A gearmotor lies on its side in the dry box of a pool robot and needs a mount at its front face. Datum: centre of that face; z forward along the shaft, y up, in mm.
- Gearbox: Ø36, with a centring boss Ø22 x 2.5 and four M3 threads on a 28 mm circle, at 45 degrees to the vertical.
- Box: two plastic pillars, Ø8, with their tops at y -26, x ±12.5, z 15, for 3.5 mm thread-forming screws driven from above.
- A Ø16 coupling turns on the shaft from z 10 onward.
- Torque: 3.3 N m either way at a stall.
- Side load: a belt pulls on the far end of the coupled shaft, beyond its only bearing. At a stall this puts 103 N sideways on the motor's shaft at z 15, whichever way the motor turns.
- The motor weighs 0.41 kg, with its centre about 48 behind the face. The robot may be set down with a bump of 3 g.
- Dry air inside a sealed box; 20,000 a year.

An upright face and a level foot make a simple angle, so I stamp it from 2 mm galvanised sheet with one bend. In a dry box zinc is protection enough.

The upright is 36 mm wide, like the gearbox, and a 22.1 mm hole centres the boss. Separate screw holes would leave only about 1.2 mm of steel beside that hole, less than the sheet's thickness. The four 3.4 mm screw slots therefore run into it.

The foot reaches 22 mm forward and lies well below the coupling. Its two 3.9 mm holes are 25 mm apart. At a stall the side load, 26 mm above the pillars, adds 103 N x 0.026 m = 2.7 N m to the torque, so each pillar takes (3.3 + 2.7) / 0.025 = 240 N, one up and one down.

That is the foot's hardest load. From the screws to the end of the bend is 11 mm, so each half of the foot, 18 x 2 mm, bends with up to 240 N x 11 mm = 2640 N mm, or 220 MPa. Ordinary galvanised forming sheet such as DX51D has no guaranteed yield strength, so the sheet must be ordered as S320GD, which yields at 320 MPa or more.

A 3 g bump bends the foot at its screw line: 12 N x 63 mm = 760 N mm. Less the holes, the section there is 28.2 x 2 mm, which gives 40 MPa. The bend has a 2 mm inside radius, and the free corners are rounded to 3 mm.

The part in OpenSCAD (millimetres):

```openscad
// Motor bracket. Y up and Z along the motor's shaft, from the gearbox's face

$fn = 96;
eps = 0.01;

// holes that screws pass
CLEAR_3 = 3.4;
CLEAR_3_5 = 3.9;
SIDES = [-1, 1];
MOTOR_Z = 61;
MOTOR_D = 36;
MOTOR_BOSS = 22;
MOTOR_PCD = 28;
BRACKET_CORNER = 3;
BRACKET_WIDE = 36;
BRACKET_THICK = 2;
BRACKET_Z = 35;
BRACKET_FOOT = 22;
BRACKET_SCREW = [12.5, 15];

t = BRACKET_THICK;
foot = BRACKET_Z - MOTOR_Z;

function arc(centre, r, from, to, steps = $fn / 4) =
    [for (i = [0:steps]) let (a = from + (to - from) * i / steps) centre + r * [cos(a), sin(a)]];

// The L from the side, with its bend rounded inside and out
module profile() {
    bend = [foot + 2 * t, 2 * t];
    polygon(concat(
        [[foot, BRACKET_FOOT]],
        arc(bend, 2 * t, 180, 270),
        [[MOTOR_D / 2, 0], [MOTOR_D / 2, t]],
        arc(bend, t, 270, 180),
        [[foot + t, BRACKET_FOOT]]
    ));
}

// What rounding takes off a corner, from the centre of its arc
module corner(r, length) {
    linear_extrude(length)
        difference() {
            square(r + eps);
            circle(r);
        }
}

module slot(separation, d) {
    hull()
        for (s = SIDES)
            translate([s * separation / 2, 0])
                circle(d = d);
}

module bracket() {
    difference() {
        rotate([90, 0, 90])
            linear_extrude(BRACKET_WIDE, center = true)
                profile();

        // Free corners of the plate and of the foot
        for (side = [0, 1])
            mirror([side, 0, 0]) {
                translate([BRACKET_WIDE / 2 - BRACKET_CORNER, MOTOR_D / 2 - BRACKET_CORNER, -eps])
                    corner(BRACKET_CORNER, t + 2 * eps);
                translate([BRACKET_WIDE / 2 - BRACKET_CORNER, foot + t + eps, BRACKET_FOOT - BRACKET_CORNER])
                    rotate([90, 0, 0])
                        corner(BRACKET_CORNER, t + 2 * eps);
            }

        // Motor's boss and slots for its screws
        translate([0, 0, -eps])
            linear_extrude(t + 2 * eps) {
                circle(MOTOR_BOSS / 2 + 0.05);
                for (angle = [45, 135])
                    rotate(angle)
                        slot(MOTOR_PCD, CLEAR_3);
            }

        // Screws through the foot
        for (s = SIDES)
            translate([s * BRACKET_SCREW[0], foot - eps, BRACKET_SCREW[1]])
                rotate([-90, 0, 0])
                    cylinder(d = CLEAR_3_5, h = t + 2 * eps);
    }
}

bracket();
```
